Where a 1.3 mm nickel-alloy thermocouple wire leaves its alumina insulator, something must close the gap gas-tight. The insulator's end face is the datum: 5.6 mm across with a 0.2 mm edge chamfer and a 1.4 mm bore. It is metallised for brazing, but only under the closure. Its side is gripped by a metal sleeve at shell potential, 1.5 mm below the datum, so a good margin of bare ceramic must remain round the closure. Gas at up to 55 bar presses the closure towards the ceramic; otherwise it sees high vacuum. It is joined at about 850 °C and later baked at 450 °C, while alumina grows only 7 ppm/K. Each product has four wires, which makes 8,000 a year.

Kovar expands nearly like alumina, so a flat joint to the ceramic survives cooling from the furnace. I turn the cap from annealed bar with its braze face outwards. The silver-copper-palladium filler wets it without plating.

The disc is 3.6 mm across and 0.4 mm thick. It covers a ring 1.1 mm wide round the insulator's bore and leaves 1 mm to the ceramic's edge.

A collar 2 mm across, with a 1.35 mm bore, takes the wire with 0.025 mm all round for the filler. The cap is 2.5 mm high, which gives the wire a long joint: 55 bar on the wire's end is 7 N over 10 mm² of braze, under 1 MPa. The collar's wall is only 0.325 mm, so it gives a little when the wire shrinks more than the cap on cooling from the furnace. A 0.5 mm radius joins collar and disc.

CAD program (CadQuery, mm):

```python
"""Seal cap."""

import cadquery as cq

CAP_D, CAP_T = 3.6, 0.4  # brazed on the insulator's head
COLLAR_D, CAP_BORE, CAP_L, CAP_R = 2, 1.35, 2.5, 0.5  # the collar is brazed round the wire

cap = (
    cq.Workplane("XZ")
    .moveTo(CAP_BORE / 2, 0)
    .lineTo(CAP_D / 2, 0)
    .lineTo(CAP_D / 2, CAP_T)
    .lineTo(COLLAR_D / 2 + CAP_R, CAP_T)
    .tangentArcPoint((COLLAR_D / 2, CAP_T + CAP_R), relative=False)
    .lineTo(COLLAR_D / 2, CAP_L)
    .lineTo(CAP_BORE / 2, CAP_L)
    .close()
    .revolve(360, (0, 0, 0), (0, 1, 0))
)

result = cap
```
